- Joins a steadying post to the block that holds an upright 8 mm rod.
- Datum: the rod's axis at the height of the block's pivot; x sideways, z up. The plate's front face is 10 mm behind the axis.
- Block: flat back from z = -9 to 12, reaching x = 28. Two M4 screws come through it at (11.5, 3) and (21.5, 3) and stick out 5 mm.
- Post: 12 mm thick, upright at x = 35, lying on the plate. Its clamp has M4 screws at (44, -26) and (26, -50) that stick out 4.5 mm.
- A 30 mm knurled nut turns on the rod's axis from z = -73 to -79, and fingers need to reach it.
- The post's top is at z = 47. An arm on it pushes forward or back with 17 N, at z = 52.
- Indoors, dark finish; 5 a year.

All four screws end in this plate, so its thickness comes from their threads. At 6 mm of aluminium the M4 screws get 4.5 to 5 mm of thread and don't come out at the back. No loose nuts are needed.

The 17 N push acts 78 mm above the upper clamp screw, which makes 1.3 N m. Across a 44 mm wide, 6 mm thick section, less one hole, that's under 6 MPa.

The outline runs from x = 5 to 49 and from z = -84 to 12, so it backs the post along its clamp and lies flat on the block. The lower corner near the rod is cut away, below z = -64 and out to x = 16. The knurled nut reaches x = 11 at the plate's face, so it turns freely and fingers get round it.

It's a flat part, so it is laser cut, then drilled and tapped in a jig, and anodised black.

The part in CadQuery (millimetres):

```python
"""Stay plate, drawn lying flat: X is the brief's x, Y is its z, and the front face is at Z = 6."""

import cadquery as cq

TAB_TOP = 12
PLATE_T = 6
STAY_LEFT, STAY_RIGHT, STAY_BOTTOM, STAY_NOTCH = 5, 49, -84, (16, -64)
STAY_SCREWS = ((11.5, 3), (21.5, 3))
POST_X = 35
POST_CLAMP_Z = -38
POST_SCREWS = ((9, 12), (-9, -12))


def stay_holes():
    return [*STAY_SCREWS, *((POST_X + x, POST_CLAMP_Z + z) for x, z in POST_SCREWS)]


x, z = STAY_NOTCH  # room for the knurled nut
plate = (
    cq.Workplane("XY")
    .polyline([(STAY_LEFT, z), (x, z), (x, STAY_BOTTOM), (STAY_RIGHT, STAY_BOTTOM), (STAY_RIGHT, TAB_TOP), (STAY_LEFT, TAB_TOP)])
    .close()
    .extrude(PLATE_T)
    .edges("|Z")
    .fillet(4)
    .faces(">Z")
    .workplane(origin=(0, 0, 0))
    .pushPoints(stay_holes())
    .hole(4)
)

result = plate
```
